At the elbow of a hand-moved camera boom, a 30 mm steel journal enters this piece from above and turns in two bought bushes, 34 mm outside and 10 mm long. From the swivel axis on the top face, an aluminium tube, 50 x 55 mm with 3 mm walls, starts 35 mm out and must become one with it. From 34 mm down, washers and a stop ring up to 42.4 mm across surround the journal, and their clamping screw ends 53 mm down, under a removable plate. A 6 mm dowel, 21.6 mm from the axis, must stand beside that ring. The joint carries 113 N m of bending, and 75 N m when swung against the dowel. 200 a year.

The knuckle continues the tube: 50 mm wide, 55 mm high, rounded about the axis. That height just covers the screw. I mill it from 6061 bar, which welds to the tube and holds a bored seat. A plug 15 mm long, 0.15 mm smaller than the tube's inside on each face, places the tube for welding.

The 34 mm seat is 34 mm long and takes a bush at each end, 24 mm apart at their middles. At 113 N m each carries 4.7 kN. Below it the bore widens to 43 mm for the ring.

The dowel goes on the tube's side. There is solid metal there; at the flanks its hole would leave only 0.4 mm of wall. It lies half in the wall of the wide bore, which backs it against 75 / 0.0216 = 3.5 kN. Two M3 threads hold the plate.

CAD program (build123d, mm):

```python
"""Elbow knuckle, drawn upside down: the origin lies on the swivel axis in the top face, +z points down in use, and +x toward the tube."""

import math
from functools import cache
from build123d import *

LINK_W = 50
LINK_H = 55
LINK_WALL = 3
KNUCKLE_NECK, PLUG_L, PLUG_PLAY, LEAD_IN = 35, 15, 0.15, 1
BUSH_D = 34
SEAT_L = 34
CHAMBER_D = 43
WASHER_T = 2
RING_T = 6
DOWEL_D = 6
DOWEL_L = 40
PLATE_Y = -65
PITCH = {2.5: 0.45, 3: 0.5, 4: 0.7, 5: 0.8, 6: 1, 8: 1.25, 10: 1.5, 12: 1.75}
TAP_DRILL = {2.5: 2.05, 3: 2.5, 4: 3.3, 5: 4.2, 6: 5, 8: 6.8, 10: 8.5, 12: 10.2}
UP = (0, 0, 1)
DOWN = (0, 0, -1)
SIDES = (-1, 1)


def tan(angle):
    return math.tan(math.radians(angle))


def oblong(x0, x1, y0, y1, r=0):
    return [(x0, y0, r), (x1, y0, r), (x1, y1, r), (x0, y1, r)]


def corner(points, k, closed=True):
    """A corner, its radius, the directions into and out of it, and its turn to the left in degrees."""
    p = Vector(*points[k][:2])
    into = (p - Vector(*points[k - 1][:2])).normalized() if closed or k else None
    out = (Vector(*points[(k + 1) % len(points)][:2]) - p).normalized() if closed or k < len(points) - 1 else into
    into = out if into is None else into
    return p, points[k][2] if len(points[k]) > 2 else 0, into, out, math.degrees(math.atan2(into.cross(out).Z, into.dot(out)))


def rounded(points, closed=True):
    """The lines and arcs of an outline."""
    ends, edges = [], []
    for k in range(len(points)):
        p, r, into, out, turn = corner(points, k, closed)
        back = r * tan(abs(turn) / 2)
        ends.append((p - into * back, p + out * back, into))
    for k, (a, b, into) in enumerate(ends):
        if (b - a).length > 1e-6:
            edges.append(Edge.make_tangent_arc(a, into, b))
        if (closed or k < len(ends) - 1) and ((onward := ends[(k + 1) % len(ends)][0]) - b).length > 1e-6:
            edges.append(Edge.make_line(b, onward))
    return Wire(edges)


def outline(points, plane=Plane.XY):
    with BuildSketch(plane) as sketch:
        add(Face(rounded(points)))
    return sketch.sketch


def slab(points, plane, start, end, mode=Mode.ADD, taper=0):
    """Extrudes an outline from one offset of a plane to another."""
    extrude(outline(points, plane.offset(start)), abs(end - start), dir=plane.z_dir * math.copysign(1, end - start), taper=taper, mode=mode)


def spun(points, about="z", mode=Mode.ADD):
    """Revolves a section of (radius, place along the axis) about z or y."""
    plane, axis = {"z": (Plane.XZ, Axis.Z), "y": (Plane.XY, Axis.Y)}[about]
    revolve(outline(points, plane), axis, mode=mode)


def at_z(spots, z):
    return [(x, y, z) for x, y in spots]


CUT = Mode.SUBTRACT


def drilled(spots, along, d, depth, blind=False, **work):
    """Rows of a hole table. depth: of the full diameter, or of the metal that a through hole passes."""
    return [dict(at=tuple(p), along=tuple(along), d=d, depth=depth, blind=blind, **work) for p in spots]


def tapped(m, spots, along, depth, blind=False):
    return drilled(spots, along, TAP_DRILL[m], depth + 3 * PITCH[m] * blind, blind, tap=m, tap_depth=depth)


def drill(table):
    """Cuts the holes of a table; threads stand at their major diameter."""
    tools = []
    for h in table:
        r, where = h.get("ream", h["d"]) / 2, Plane(h["at"], z_dir=h["along"])
        mouth = h.get("tap", 2 * r) / 2
        section = [(0, -1), (mouth, -1)]
        if wide := h.get("countersink", 0) / 2:
            section = [(0, -1), (wide, -1), (wide, 0), (mouth, wide - mouth)]
        if h["blind"]:
            section += [(mouth, h["tap_depth"]), (r, h["tap_depth"])] if "tap" in h else []
            section += [(r, h["depth"]), (0, h["depth"] + r / tan(59))]
        else:
            section += [(mouth, h["depth"] + 0.5), (0, h["depth"] + 0.5)]
        tools.append(where.location * Solid.revolve(Face(Wire.make_polygon([(x, 0, z) for x, z in section])), 360, Axis.Z))
    add(tools, mode=CUT)


def steps(*rows, ends=0.5):
    """An outside from (diameter, from, to) rows, with a chamfer at each end; a negative one for a bore."""
    points = [p for d, z0, z1 in rows for p in ((d, z0), (d, z1))]
    (d0, z0), (d1, z1), c = points[0], points[-1], abs(ends)
    return [(d0 - 2 * ends, z0), (d0, z0 + c), *points[1:-1], (d1, z1 - c), (d1 - 2 * ends, z1)]


RING_Z = 2 * WASHER_T + SEAT_L
RING_TOP = RING_Z + RING_T
STOP_R, DOWEL_Z = CHAMBER_D / 2 + 0.1, RING_TOP - WASHER_T - DOWEL_L
DOWEL_SEAT, DOWEL_DEPTH = DOWEL_D - 0.02, DOWEL_Z + DOWEL_L + 0.7
PLUG_W, PLUG_H, PLUG_END = LINK_W - 2 * (LINK_WALL + PLUG_PLAY), LINK_H - 2 * (LINK_WALL + PLUG_PLAY), KNUCKLE_NECK + PLUG_L
KNUCKLE_R = LINK_W / 2
ELBOW_KNUCKLE_PLAN, HEAD_KNUCKLE_PLAN, KNUCKLE_CAP_PLAN = [[(-KNUCKLE_R, -KNUCKLE_R, KNUCKLE_R), (neck, -KNUCKLE_R, r), (neck, KNUCKLE_R, r), (-KNUCKLE_R, KNUCKLE_R, KNUCKLE_R)]
                                                           for neck, r in ((KNUCKLE_NECK, 0), (-PLATE_Y, 0), (KNUCKLE_NECK - 2, 2))]
KNUCKLE_CAP_SCREWS = [(25, s * 17) for s in SIDES]
KNUCKLE_HOLES = tapped(3, at_z(KNUCKLE_CAP_SCREWS, LINK_H), DOWN, 8, blind=True)


def knuckle(plan, table, plug=True):
    """The plug places the link's tube for welding."""
    with BuildPart() as body:
        slab(plan, Plane.XY, 0, LINK_H)
        if plug:
            slab(oblong(KNUCKLE_NECK, PLUG_END, -PLUG_W / 2, PLUG_W / 2), Plane.XY, (LINK_H - PLUG_H) / 2, (LINK_H + PLUG_H) / 2)
            chamfer(body.edges().group_by(Axis.X)[-1], LEAD_IN)
        seat, chamber = steps((BUSH_D, 0, SEAT_L), ends=-0.5), [(CHAMBER_D, SEAT_L), (CHAMBER_D, LINK_H - 0.5), (CHAMBER_D + 1, LINK_H)]
        spun([(0, 0), *[(d / 2, z) for d, z in seat + chamber], (0, LINK_H)], mode=CUT)
        drill(drilled([(STOP_R, 0, 0)], UP, DOWEL_SEAT, DOWEL_DEPTH, blind=True) + table)
    return body.part


@cache
def make_elbow_knuckle():
    return knuckle(ELBOW_KNUCKLE_PLAN, KNUCKLE_HOLES)


result = make_elbow_knuckle()
```
